- Holds and insulates two charging contacts on the end wall of a mobile robot: 25.6 V, 10 A.
- Datum: midway between the contacts, on the plane on which their backs seat; z points out.
- Contacts: brass strips 66 x 12 mm, lying flat at heights ±11. Each has M4 threads at ±22 along its length for fixing, and one in its middle for a brass post, 8 mm across flats and 10 long, that takes the lead behind. No insulation may lie in that electrical joint.
- Wall: 3 mm ABS with an opening 91 x 47 mm, corners 6.5. Its outer face lies 3.25 mm behind the datum at the middle, is crowned to an 850 mm radius in plan, and leans outward by 1.6 degrees going up.
- 20 mm is free behind the wall.
- The dock may push with 280 N, shared by both contacts.
- Indoors; 40 a year.

At 40 a year, a back that must follow a crowned, leaning wall is best printed. I print it solid in ABS, the wall's own material, so that it glues well.

A 100 x 56 mm flange laps the opening all round, and its back is cut to the wall's curve less a 0.1 mm bond line. The dock's push therefore presses the flange onto the wall instead of peeling it. A 90 x 46 mm body enters the opening with 0.5 mm to spare on each side.

The front is 5 mm thick, with a hollow of 84 x 40 mm behind it for screws and leads. Under 280 N it bends across the 40 mm: 140 N x 9 mm on a section 46 mm wide through the holes gives about 7 MPa.

Four 4.5 mm holes hold the strips. Two 11 mm holes let the brass posts, 9.2 mm over their corners, stand free, so post and strip meet metal on metal.

The model, in CadQuery:

```python
"""Charging block. Insulates the two charging contacts, which stand out furthest."""

import math

import cadquery as cq

SIDES = (-1, 1)
CLEARANCE = {3: 3.4, 4: 4.5, 5: 5.5, 6: 6.6, 8: 9}
THICK = 6.35


def four(x, y):
    """The corners of a rectangle about the origin."""
    return [(a * x, b * y) for a in SIDES for b in SIDES]


BASE_Z = 28
FLOOR_Z = BASE_Z + THICK
WALL = 3  # thickness of the block's sides round the hollow
GLUE = 0.1
RING_CROWN = 850  # radius in plan of the end wall, which is part of the robot's skirt
SKIRT = [(FLOOR_Z, 289), (178, 293)]  # height, and reach of the end wall there
DOCK_Z, DOCK_W, DOCK_H, DOCK_RIM, DOCK_DEPTH, DOCK_FACE, DOCK_Y = 133, 90, 46, 5, 14, 5, 295  # the charging block on the far end
CONTACT_Z = 11
CONTACT_SCREW = 22
TERMINAL_WAY = 11

CONTACT_SCREWS, TERMINALS = four(CONTACT_SCREW, CONTACT_Z), [(0, side * CONTACT_Z) for side in SIDES]


def rounded(width, height, corner):
    """A rectangle with rounded corners."""
    return cq.Sketch().rect(width, height).vertices().fillet(corner)


def skirt_plan(z, half):
    """The crowned end of the skirt at height z, seen from the block."""
    x = DOCK_W / 2 + 3 * DOCK_RIM
    radius = RING_CROWN + GLUE
    top = half + GLUE - DOCK_Y
    shoulder = top - radius + math.sqrt(radius**2 - x**2)
    return (
        cq.Workplane("XZ", origin=(0, z - DOCK_Z, 0))
        .moveTo(-x, shoulder)
        .threePointArc((0, top), (x, shoulder))
        .lineTo(x, -2 * DOCK_DEPTH)
        .lineTo(-x, -2 * DOCK_DEPTH)
        .close()
        .val()
    )


skin = cq.Workplane(obj=cq.Solid.makeLoft([skirt_plan(*row) for row in SKIRT], True))

plug = cq.Workplane("XY").placeSketch(rounded(DOCK_W, DOCK_H, 6)).extrude(-DOCK_DEPTH)
hollow = (
    cq.Workplane("XY", origin=(0, 0, -DOCK_FACE))
    .placeSketch(rounded(DOCK_W - 2 * WALL, DOCK_H - 2 * WALL, 6 - WALL))
    .extrude(-DOCK_DEPTH)
)

block = (
    cq.Workplane("XY")
    .placeSketch(rounded(DOCK_W + 2 * DOCK_RIM, DOCK_H + 2 * DOCK_RIM, 6 + DOCK_RIM))
    .extrude(-DOCK_DEPTH + 2)
    .faces(">Z")
    .edges()
    .chamfer(1)
    .cut(skin)
    .union(plug)
    .cut(hollow)
)

result = (
    block.copyWorkplane(cq.Workplane("XY"))
    .pushPoints(CONTACT_SCREWS)
    .hole(CLEARANCE[4], DOCK_DEPTH)
    .pushPoints(TERMINALS)
    .hole(TERMINAL_WAY, DOCK_DEPTH)
)
```
